Design the front half of the lower case of a split current transformer. Datum: middle of the base, on the seam; x lengthwise, z up.

- Rear half: joined for good at the seam. Its rim has a step 1 mm wide, 0.7 deep, round the hollow.
- Upper case: 89 long; its rim stops at z 33 on our right end, and its own pad meets our rim at z 31.5 on the left.
- Its two tongues hang 11.4 to 13.8 from the seam, x 23 to 42, with 4 mm pins at x ±37.5, z 13. The pins are thumb screws: their heads bear 16 from the seam, and finger-tight nuts on the rear half squeeze the case.
- U-shaped core: 22 deep, yoke z 12 to 27, legs 15 wide at x ±29, corners rounded to 20 outside and 5 inside. It floats 1.5 up, 1.2 down.
- Leaf spring: 17 wide, feet at z 7.6 out to x ±28.8, up to 54 N.
- Panel-foot slot in the front face: x 25.5, 15.5 wide, z 1.8 to 3.5, 4 mm key groove to z 6.3, 12 deep. Its mouth, for the foot's crank, is 16.5 wide, 1 deep and open to the base.

A 660 V bar lies above. 20,000 a year.

The shell insulates a 660 V bar and carries a steady spring load, so I mould it in flame-retardant polycarbonate with 2 mm walls. It all draws in one line, square to the seam, and the main walls have 0.6° draft.

Ribs at x ±12 guide the core with 0.4 mm of play. Their steps stop it at z 28.5 and 10.8, which gives the float asked for. Lower down they step in beside the spring. Ledges at z 7.6 carry its feet, and end stops at x ±29.4 keep it central.

Two mouths in the top, x 20.2 to 42.5, pass the core legs and tongues; their front edges are chamfered to lead the tongues in. The pin holes are 4.4 mm, countersunk inside.

A lip 0.9 wide and 0.7 high fits the rear half's step. Its sharp 0.3 mm ridge melts in an ultrasonic weld, which runs unbroken under the bar. A pad 1.5 mm high on the right end meets the upper rim.

CAD program (build123d, mm):

```python
"""Lower front shell."""

from math import radians, tan
from build123d import *

WIDTH = 89
DEPTH = 32
LOWER_TOP = 31.5
UPPER_BOTTOM = 33
WALL, DRAFT = 2, 0.6
EDGE_R = 0.8
CORNER_R = 1.2
BASE_R = 2
PLAY, SIDES = 0.2, (-1, 1)
RIB = 1.1
PARTITION = 1.4
LIP_W, REBATE_W, LIP_H = 0.9, 1, 0.7  # stepped rim of the ultrasonic weld
DIRECTOR_W, DIRECTOR_H, DIRECTOR_FLANK = 0.4, 0.3, 30  # hidden ridge on the lip that melts in the weld; it is drawn as moulded, into the other shell
STOP_W, STOP_L = 1.2, 16  # pads in the gap between the sections, which meet the rims when the screw holes are in line
END_IN = WIDTH / 2 - WALL
FACE_IN = DEPTH / 2 - WALL
SCREW_X, SCREW_Z, SCREW_HOLE = 37.5, 13, 4.4
COUNTERSINK = 0.4
FOOT_X, FOOT_W, FOOT_TOP, KEY_W, KEY_TOP = 25.5, 15.5, 3.5, 4, 6.3
MOUTH_W, MOUTH_DEPTH = 16.5, 1
FOOT_DEPTH = 12
CUT_Z, CORE_BUILD, CORE_STRIP = 37, 15, 22
EYE_W = 43
EYE_BOTTOM = 27
CORE_PLAY = 0.4  # room on each side of the core as wound
CHAMFER = 0.6
FLOAT, OVERTRAVEL = 1.5, 1.2  # the lower core's way to its stops, which takes up the tolerances of cores and cases
LOWER_RIB_X = 12
FLOOR_END, FLOOR_BEVEL = EYE_W / 2 - 1.3, 1.2  # the window's floor centres the lower core by its corners as the spring lifts it
CORE_BOTTOM = EYE_BOTTOM - CORE_BUILD
LEAF_W = 17
LEDGE_Z, LEDGE_END, LEDGE_T = 7.6, 29.4, 1.2  # the ledges that its feet slide on


def span(u0, u1, v0, v1, radius=0, mode=Mode.ADD):
    """A rectangle between two pairs of edges, in the open sketch."""
    with Locations(((u0 + u1) / 2, (v0 + v1) / 2)):
        if radius:
            RectangleRounded(abs(u1 - u0), abs(v1 - v0), radius, mode=mode)
        else:
            Rectangle(abs(u1 - u0), abs(v1 - v0), mode=mode)


def column(middle, width, v0, v1, radius=0, mode=Mode.ADD):
    """A rectangle about an upright centre line, in the open sketch."""
    span(middle - width / 2, middle + width / 2, v0, v1, radius, mode)


def slab(z0, z1, depth, base_r=CORNER_R):
    """The front half of one tier of the case, solid."""
    with BuildPart() as tier:
        with BuildSketch(Plane.XZ) as outline:
            column(0, WIDTH, z0, z1)
            fillet(outline.vertices().group_by(Axis.Y)[0], base_r)
            fillet(outline.vertices().group_by(Axis.Y)[-1], CORNER_R)
        extrude(amount=depth / 2)
        draft(tier.faces().group_by(Axis.Y)[1], Plane.XZ, DRAFT)
        fillet(tier.faces().sort_by(Axis.Y)[0].edges(), EDGE_R)
    return tier.part


def rim(room, outer, inner=0):
    """A band of the wall at the seam, between two distances from the hollow."""
    mouth = Plane.XZ.to_local_coords(room.faces().sort_by(Axis.Y)[-1])
    with BuildSketch() as ring:
        for distance, mode in ((outer, Mode.ADD), (inner, Mode.SUBTRACT)):
            add(offset(mouth, distance, mode=Mode.PRIVATE) if distance else mouth, mode=mode)
    return ring.sketch


def lip(room):
    """The front shell's side of the weld: a lip with a sharp ridge of 60 degrees."""
    with BuildPart() as step:
        with BuildSketch(Plane.XZ):
            add(rim(room, (LIP_W + DIRECTOR_W) / 2, (LIP_W - DIRECTOR_W) / 2))
        extrude(amount=LIP_H + DIRECTOR_H, dir=(0, 1, 0))
        crest = step.faces().sort_by(Axis.Y)[-1]
        chamfer(crest.edges(), DIRECTOR_H * tan(radians(DIRECTOR_FLANK)), DIRECTOR_H, reference=crest)
        with BuildSketch(Plane.XZ):
            add(rim(room, LIP_W))
        extrude(amount=LIP_H, dir=(0, 1, 0))
    return step.part


def rebate(room):
    """The rear shell's side of the weld: the room for the lip, and for the melt beside it."""
    with BuildPart() as step:
        with BuildSketch(Plane.XZ):
            add(rim(room, REBATE_W, LIP_W - REBATE_W))
        extrude(amount=LIP_H, dir=(0, -1, 0))
    return step.part


def lower_room():
    """The hollow of a lower shell, before its ribs."""
    with BuildPart() as room:
        with BuildSketch(Plane.XZ):
            span(-END_IN, END_IN, WALL, LOWER_TOP - WALL)
        extrude(amount=FACE_IN, taper=DRAFT)
    return room.part


def tongue_openings():
    """The two mouths in the lower shell's top, for the tongues and the core's ends, chamfered where the tongues slide in."""
    knee = LOWER_TOP - WALL + FLOOR_BEVEL
    with BuildPart() as openings:
        with BuildSketch(Plane.XZ):
            Polygon((FLOOR_END - WALL, knee - WALL), (END_IN, knee - WALL), (END_IN, CUT_Z), (FLOOR_END, CUT_Z), (FLOOR_END, knee), align=None)
        extrude(amount=FACE_IN, taper=DRAFT)
        with BuildSketch(Plane.YZ.offset(FLOOR_END + PLAY)):
            Polygon((-FACE_IN, LOWER_TOP - 2 * CHAMFER), (-FACE_IN, UPPER_BOTTOM), (-FACE_IN - CHAMFER, UPPER_BOTTOM), (-FACE_IN - CHAMFER, LOWER_TOP), align=None)
        extrude(amount=END_IN - FLOOR_END - 2 * PLAY)
        mirror(about=Plane.YZ)
    return openings.part


def screw_holes():
    """Through the lower shell's face, countersunk inside."""
    with BuildPart() as holes:
        with Locations([Plane.XZ.offset(FACE_IN) * Pos(side * SCREW_X, SCREW_Z) for side in SIDES]):
            Cylinder(SCREW_HOLE / 2, 2 * WALL)
            Cone(SCREW_HOLE / 2 + 2 * COUNTERSINK, SCREW_HOLE / 2, 2 * COUNTERSINK)
    return holes.part


def foot_slot():
    """An inverted T for the panel foot, with a shallow mouth for the foot's crank."""
    with BuildPart() as slot:
        with BuildSketch(Plane.XZ.offset(DEPTH / 2)):
            column(FOOT_X, FOOT_W, WALL - PLAY, FOOT_TOP)
            column(FOOT_X, KEY_W, WALL, KEY_TOP)
        extrude(amount=-FOOT_DEPTH, taper=DRAFT)
        with BuildSketch(Plane.XZ.offset(DEPTH / 2)):
            column(FOOT_X, MOUTH_W, 0, FOOT_TOP)
        extrude(amount=-MOUTH_DEPTH)
    return slot.part


lipped = True

with BuildPart() as shell:
    add(slab(0, LOWER_TOP, DEPTH, BASE_R))
    add(lower_room(), mode=Mode.SUBTRACT)

    # Stop pad at the right end. If the section is fitted the wrong way round, pad meets pad and the screw won't go in
    end = 1 if lipped else -1
    with BuildSketch(Plane.XZ):
        column(end * END_IN, 2 * STOP_W, LOWER_TOP - WALL / 4, UPPER_BOTTOM)
    extrude(amount=STOP_L / 2, taper=DRAFT)

    # Ribs that guide and stop the core, stepped in beside the spring
    with BuildPart():
        with BuildSketch(Plane.XZ):
            column(LOWER_RIB_X, RIB, WALL / 2, LOWER_TOP - WALL / 2)
            mirror(about=Plane.YZ)
        extrude(amount=FACE_IN, taper=-DRAFT)
        lean = CORE_STRIP / 2 * tan(radians(DRAFT))
        for z0, z1, width in ((CORE_BOTTOM - OVERTRAVEL - lean, EYE_BOTTOM + FLOAT + lean, CORE_STRIP), (0, EYE_BOTTOM, LEAF_W)):
            with BuildSketch(Plane.XZ):
                column(0, EYE_W, z0, z1)
            extrude(amount=width / 2 + CORE_PLAY, taper=DRAFT, mode=Mode.SUBTRACT)

    # Ledges and end stops for the spring; they meet at the seam, where they also bear the thumb nuts' squeeze
    back = DEPTH / 2 - FOOT_DEPTH - PARTITION
    with BuildSketch(Plane.XZ):
        span(FOOT_X - KEY_W / 2 - LEDGE_T, END_IN + WALL / 2, KEY_TOP, LEDGE_Z - LEAF_W / 2 * tan(radians(DRAFT)))
        column(FOOT_X, KEY_W + 2 * LEDGE_T, WALL / 2, KEY_TOP)
        column(FOOT_X, KEY_W, 0, KEY_TOP, mode=Mode.SUBTRACT)
        span(LEDGE_END, LEDGE_END + LEDGE_T, KEY_TOP, CORE_BOTTOM)
        mirror(about=Plane.YZ)
    extrude(amount=FACE_IN, taper=-DRAFT)

    # Housing round the foot slot
    with BuildSketch(Plane.XZ.offset(back)):
        column(FOOT_X, FOOT_W + 2 * RIB, WALL / 2, FOOT_TOP + RIB)
        column(FOOT_X, KEY_W + RIB, WALL, KEY_TOP + RIB / 2)
    extrude(amount=FACE_IN - back, taper=-DRAFT)
    for opening in (foot_slot(), tongue_openings(), screw_holes()):
        add(opening, mode=Mode.SUBTRACT)

    # The weld runs unbroken under the bar, and stops short of the mouths
    short = PLAY if lipped else 0
    with BuildPart(mode=Mode.ADD if lipped else Mode.SUBTRACT):
        add(lip(lower_room()) if lipped else rebate(lower_room()))
        with BuildSketch(Plane.XZ):
            span(FLOOR_END - WALL - short, WIDTH, LOWER_TOP - 2 * WALL - short, LOWER_TOP)
            mirror(about=Plane.YZ)
        extrude(amount=WALL, both=True, mode=Mode.SUBTRACT)

result = shell.part
```
